Swinging 30°, this shaft moves the contacts of all three poles in an indoor circuit breaker, 800 a year. Counted in mm rightward from the middle pole, with angles from the rear upward, it carries ball bearings 30x55x13 at -72 to -59 and 121 to 134, and 25x47x12 from ±428.5 outward; 20 mm cranks bored 28 at ±390 and 35 at 0 (all 250°) and 35 at 101.5 (270°); 8 mm drive levers bored 35.2 from -58 and -20, and a 20 mm opening lever from -110.5 with a DIN 5480 30x1x28 hub (all 195°); and a switch tang 3.9 thick, 7 long, in its left end. The drive levers are welded on and the opening lever is pressed on; pins square to the arms run through the cranks (8 mm) and the opening lever (6 mm). Each pole loads its crank with 4.2 kN and 107 N m, a damper brakes the opening lever with an estimated 410 N m, and every degree of twist costs 0.46 mm of the contacts' 4 mm wipe.

Three poles have to close together, and every hub has to get onto one shaft 881 mm long. It is turned from tempered 42CrMo4 bar, with its seats ground. The drive levers are welded on before the grinding, with the shaft preheated to about 250 °C and cooled slowly, because 42CrMo4 cracks beside a cold weld.

The shaft is thickest, 35 mm, at the drive levers. It steps down outward through 30 and 28 to 25 mm, so bearings and cranks slide on from the ends.

- **Twist:** 107 N m turns the 280 mm of 28 mm shaft on the left by 0.36°, which costs 0.16 mm of wipe.
- **Bending:** at the left outer crank, the pole's 4.2 kN x 324.5 x 44.5 / 369 mm is about 164 N m. That is about 148 MPa if the 8 mm pin hole lies in the worst direction.

The opening lever gets a 22 mm long spline. A 6 mm pin alone would carry 410 N m / 28 mm = 14.6 kN on each side; here it only keeps the lever in place. The spline's tips are 29.8 mm, so the 30 mm bearing passes over them. The flanks are DIN 5480 involutes, and the teeth are 2.11 mm thick at the 28 mm pitch circle, where the DIN 5480 hub has gaps of 2.09 mm: that leaves 0.02 mm for the press fit. Straight flanks, with teeth and gaps equal at half height, would make the teeth 2.22 mm thick there, 0.13 mm too much to enter the hub. The lever's designer is asked to draw the hub with the same involutes and gaps of 2.09 mm, because straight-flanked gaps of 2.20 mm would leave the lever loose.

Relief grooves at the four bearing shoulders let the grinding wheel run out. A 4 mm slot in the left end drives the switch.

The part in CadQuery (millimetres):

```python
"""Main shaft. Z runs rightward from the middle pole, X to the rear and Y upward."""

from math import cos, degrees, pi, radians, sin, tan
import cadquery as cq

O = (0, 0)
RUN_OUT = 15  # the slope of a relief groove, in degrees
SLIDING = 0.02
TIGHT = 0.02
SEATED = 0.01


def pol(centre, radius, angle):
    return (centre[0] + radius * cos(radians(angle)), centre[1] + radius * sin(radians(angle)))


PITCH = 390
POLES = (-PITCH, 0, PITCH)
WEB_T = 8
WEB_X = 32
CRANK_ANGLE = 250
CRANK_T = 20
END_X = PITCH + WEB_X + WEB_T
END_T = 12
PLATE_L = -64
PLATE_R = 126
PLATE_T = 10
SEAT_DEPTH = 8
B6005 = (25, 32, 47, 12)
B6006 = (30, 38, 55, 13)
SHAFT_D = 35
OUTER_D = 28
DRIVE_ANGLE = 195
FLAG_T = 2
FLAG_COLLAR = 4
FLAG_X = PLATE_L - PLATE_T - FLAG_COLLAR - 0.15  # where the indicator flags begin, beside the left mechanism plate
FLAG_LINK_X = FLAG_X - FLAG_T - FLAG_COLLAR - 0.15
OPENER_X, OPENER_T = FLAG_LINK_X - FLAG_T - FLAG_COLLAR - 0.15, 20
SPLINES, SPLINE_D, SPLINE_TIP = 28, 30, 29.8  # DIN 5480 30 x 1 x 28: teeth, the hub's root, the shaft's tip; the module is 1
LEVER_PIN_D = 6
BLOCKER_T = 8
BLOCKER_X = PLATE_R - 6.2 - BLOCKER_T
LOCK_X = BLOCKER_X - 0.3 - CRANK_T / 2
LOCK_ANGLE = 270


def spline(root, tip, tooth_at=0, tight=0):
    """Points of a DIN 5480 spline of module 1 between two diameters: three on each involute flank, six to a tooth."""
    lean, base = tan(radians(30)), SPLINES / 2 * cos(radians(30))  # base: the base circle's radius
    thickness = pi / 2 + (SPLINE_D - SPLINES - 1.1) * lean + tight  # at the pitch circle
    start = thickness / SPLINES + lean - radians(30)  # from the tooth's middle to the flank's start on the base circle

    def on_flank(d, middle, hand):
        roll = ((d / 2 / base) ** 2 - 1) ** 0.5
        angle = middle + hand * degrees(start - roll)
        return pol(pol(O, base, angle), base * roll, angle + hand * 90)

    diameters = (root, (root + tip) / 2, tip)
    return [on_flank(d, tooth_at + k * 360 / SPLINES, hand) for k in range(SPLINES) for hand in (-1, 1) for d in diameters[::-hand]]


def undercut(r, z, way):
    """A relief groove DIN 509 E 0.6 x 0.2, from the shoulder on z along a journal."""
    return [(r - 0.2, z), (r - 0.2, z + way * 1.25), (r, z + way * (1.25 + 0.2 / tan(radians(RUN_OUT))))]


def cross_hole(d, z, angle, length=140):
    """A hole across the Z axis, for the pin that holds a hub on its shaft."""
    across = cq.Plane(origin=(0, 0, z), xDir=(0, 0, 1), normal=(*pol(O, 1, angle), 0))
    return cq.Workplane(across).circle(d / 2).extrude(length / 2, both=True)


def seat_x(hand, bearing):
    """The inner face of a bearing in the left (-1) or right (1) mechanism plate."""
    return (PLATE_R if hand > 0 else PLATE_L) + hand * (SEAT_DEPTH - bearing[3])


END_PLAY = 1.5  # the plate that houses each end bearing can slide so far on it, either way, to meet the breaker's frame
END_SEAT = END_X + END_T - END_PLAY - B6005[3]
MAIN_END = END_SEAT + B6005[3]
TANG_W = 4
TANG_L = 7
MAIN_PINS = [(x, CRANK_ANGLE - 90) for x in POLES] + [(LOCK_X, LOCK_ANGLE - 90)]  # x, angle
LEVER_PIN = (OPENER_X - OPENER_T / 2, DRIVE_ANGLE - 90)
SPLINE_XS = (OPENER_X - OPENER_T, OPENER_X + 2)
SHAFT_SPLINE = spline(OUTER_D - SLIDING, SPLINE_D + 1, DRIVE_ANGLE, TIGHT)
SPLINE_GAPS = [[SHAFT_SPLINE[6 * k + point] for point in range(-3, 3)] for k in range(SPLINES)]

# radii of the steps
small, large, outer = (B6005[0] + SEATED) / 2, (B6006[0] + SEATED) / 2, (OUTER_D - SLIDING) / 2
middle, tip = (SHAFT_D - SLIDING) / 2, SPLINE_TIP / 2
left, right = seat_x(-1, B6006), seat_x(1, B6006)
edge = 1

profile = [
    (0, -MAIN_END), (small - edge, -MAIN_END), (small, edge - MAIN_END),
    *undercut(small, -END_SEAT, -1)[::-1], (outer, -END_SEAT),
    (outer, SPLINE_XS[0]), (tip, SPLINE_XS[0]),
    (tip, PLATE_L - PLATE_T), (large, PLATE_L - PLATE_T),
    *undercut(large, left, -1)[::-1], (middle, left),
    (middle, right), *undercut(large, right, 1),
    (large, PLATE_R + PLATE_T), (outer, PLATE_R + PLATE_T),
    (outer, END_SEAT), *undercut(small, END_SEAT, 1),
    (small, MAIN_END - edge), (small - edge, MAIN_END), (0, MAIN_END),
]
shaft = cq.Workplane("XZ").polyline(profile).close().revolve(360, (0, 0), (0, 1))

# the grooves' corners at the shoulders
corners = [undercut(r, z, 1)[0] for r, z in ((small, -END_SEAT), (large, left), (large, right), (small, END_SEAT))]
shaft = shaft.edges("%CIRCLE").filter(
    lambda e: any(abs(e.radius() - r) < 1e-3 and abs(e.Center().z - z) < 1e-3 for r, z in corners)
).fillet(0.6)

gaps = cq.Workplane("XY", origin=(0, 0, SPLINE_XS[0]))
for gap in SPLINE_GAPS:
    gaps = gaps.moveTo(*gap[0]).threePointArc(gap[1], gap[2]).lineTo(*gap[3]).threePointArc(gap[4], gap[5]).close()
shaft = shaft.cut(gaps.extrude(SPLINE_XS[1] - SPLINE_XS[0]))

for x, angle in MAIN_PINS:
    shaft = shaft.cut(cross_hole(8, x, angle))
shaft = shaft.cut(cross_hole(LEVER_PIN_D, *LEVER_PIN))

tang = cq.Workplane("XY", origin=(0, 0, -MAIN_END)).rect(30, TANG_W).extrude(TANG_L)
shaft = shaft.cut(tang)  # drives the auxiliary switch

result = shaft
```
